- Seat and guide for the poppet that vents a cryopump as it warms. Venting must start below 10 kPa overpressure; otherwise it seals vacuum against air.
- It sits in the vent port's 16 mm bore, on a ledge 35 mm below the port's mouth. Below the ledge is an M14 × 1 thread, 8 mm long. It's removed through the mouth.
- Heights from the ledge, outward positive.
- Poppet: 2.9 mm stem and 12 mm head. When shut, the head's metal edge, sloping 30° to the axis, is 11.7 mm across at +6.3. Directly below it sits a soft ring, 1.5 mm cord on an 8.2 mm root. A 9.3 mm lip under the ring reaches down to +3.9, and a 4.5 mm neck from there to −3.1. A clip on the stem is at −21. Lift: 3 mm.
- Spring between clip and body: 5 mm inside, 10 mm long, 0.6 N.
- A mesh thimble pushes onto a 12 mm collar, from −8 to −11.
- O-ring to the port: 13.5 × 1.5.
- 400 a year.

Poppet and seat come out together if the body is a cartridge. It's turned from 304 bar, with seat and guide cut in one chucking so that the soft ring meets the cone evenly.

The cone slopes 30° to the axis, like the poppet's edge, and opens from a 9.6 mm throat. The ring seals on it at about 10.5 mm, or 87 mm², so the spring yields at 0.6 N / 87 mm² = 6.9 kPa. Once the ring is squeezed by about 17%, the metal edge lands and takes the air's push.

A 6 mm web holds the 3 mm guide bore, and eight 2 mm holes let the gas through. Below the web a 4.7 mm boss centres the spring and makes the guide 13 mm long. It ends at −18, where the clip stops the poppet after 3 mm.

Outside, a groove with a 13.7 mm root squeezes the O-ring by 23% against the port's bore. Two notches in the rim take a flat key.

The part in FreeCAD (millimetres):

```python
"""Relief body. Seat and guide of the poppet. It unscrews from outside, with poppet, spring and filter."""

import FreeCAD as App
import Part
from FreeCAD import Vector
from math import cos, radians, sin, tan

GROOVE = {1.5: (2.2, 1.15), 1.8: (2.4, 1.58), 2: (2.7, 1.5), 3: (4, 2.6), 3.5: (4.7, 2.7)}  # by cord: width, depth; 1.8 and 3 slide
RELIEF_RING = (13.5, 1.5)
EDGE = 0.5
PORT_BORE = 16
VENT_M = 14
VENT_THREAD = 8
VENT_NECK = (12.4, 2)
CARTRIDGE_D, CARTRIDGE_BORE, CARTRIDGE_H, CARTRIDGE_SLOT, CARTRIDGE_RING_Z = 15.8, 14, 12, (2, 2.5), 2.6
THROAT, SEAT_Z, SEAT_SLOPE = 9.6, 4.5, 30
WEB_Z, WEB_T, WEB_HOLE, WEB_PCD, WEB_HOLES = -11, 6, 2, 7.2, 8
POPPET_LIFT = 3
STEM_D = 3
STEM_CLIP_Z = -21
STOP_D, STOP_Z = 4.7, STEM_CLIP_Z + POPPET_LIFT
FILTER_SEAT = 12
CARTRIDGE_ROOT = PORT_BORE - 2 * GROOVE[RELIEF_RING[1]][1]
SEAT_RIM_Z = SEAT_Z + (CARTRIDGE_BORE - THROAT) / 2 / tan(radians(SEAT_SLOPE))


def polar(r, angle):
    return r * cos(radians(angle)), r * sin(radians(angle))


def circle_of(pcd, count, start=0):
    return [polar(pcd / 2, start + 360 * k / count) for k in range(count)]


WEB_AT = circle_of(WEB_PCD, WEB_HOLES, 180 / WEB_HOLES)


def section(*points):
    """A half section from radii and heights, to be revolved."""
    corners = [Vector(r, 0, z) for r, z in points]
    return Part.Face(Part.makePolygon(corners + corners[:1]))


width = GROOVE[RELIEF_RING[1]][0]
profile = section(
    (CARTRIDGE_D / 2, CARTRIDGE_H),
    (CARTRIDGE_D / 2, CARTRIDGE_RING_Z + width / 2),
    (CARTRIDGE_ROOT / 2, CARTRIDGE_RING_Z + width / 2),
    (CARTRIDGE_ROOT / 2, CARTRIDGE_RING_Z - width / 2),
    (CARTRIDGE_D / 2, CARTRIDGE_RING_Z - width / 2),
    (CARTRIDGE_D / 2, 0),
    (VENT_NECK[0] / 2, 0),
    (VENT_NECK[0] / 2, -VENT_NECK[1]),
    (VENT_M / 2, -VENT_NECK[1]),  # M14 x 1
    (VENT_M / 2, -VENT_THREAD + EDGE),
    (VENT_M / 2 - EDGE, -VENT_THREAD),
    (FILTER_SEAT / 2, -VENT_THREAD),
    (FILTER_SEAT / 2, WEB_Z + EDGE),
    (FILTER_SEAT / 2 - EDGE, WEB_Z),
    (STOP_D / 2, WEB_Z),  # guides the spring and stops the clip
    (STOP_D / 2, STOP_Z),
    (STEM_D / 2, STOP_Z),
    (STEM_D / 2, WEB_Z + WEB_T),
    (THROAT / 2, WEB_Z + WEB_T),
    (THROAT / 2, SEAT_Z),
    (CARTRIDGE_BORE / 2, SEAT_RIM_Z),
    (CARTRIDGE_BORE / 2, CARTRIDGE_H),
)
body = profile.revolve(Vector(0, 0, 0), Vector(0, 0, 1), 360)

for x, y in WEB_AT:
    body = body.cut(Part.makeCylinder(WEB_HOLE / 2, WEB_T, Vector(x, y, WEB_Z)))

slot = Part.makeBox(CARTRIDGE_SLOT[0], PORT_BORE, 2 * CARTRIDGE_SLOT[1],
                    Vector(-CARTRIDGE_SLOT[0] / 2, -PORT_BORE / 2, CARTRIDGE_H - CARTRIDGE_SLOT[1]))
body = body.cut(slot)  # for a flat key

result = body
Part.show(result)
```
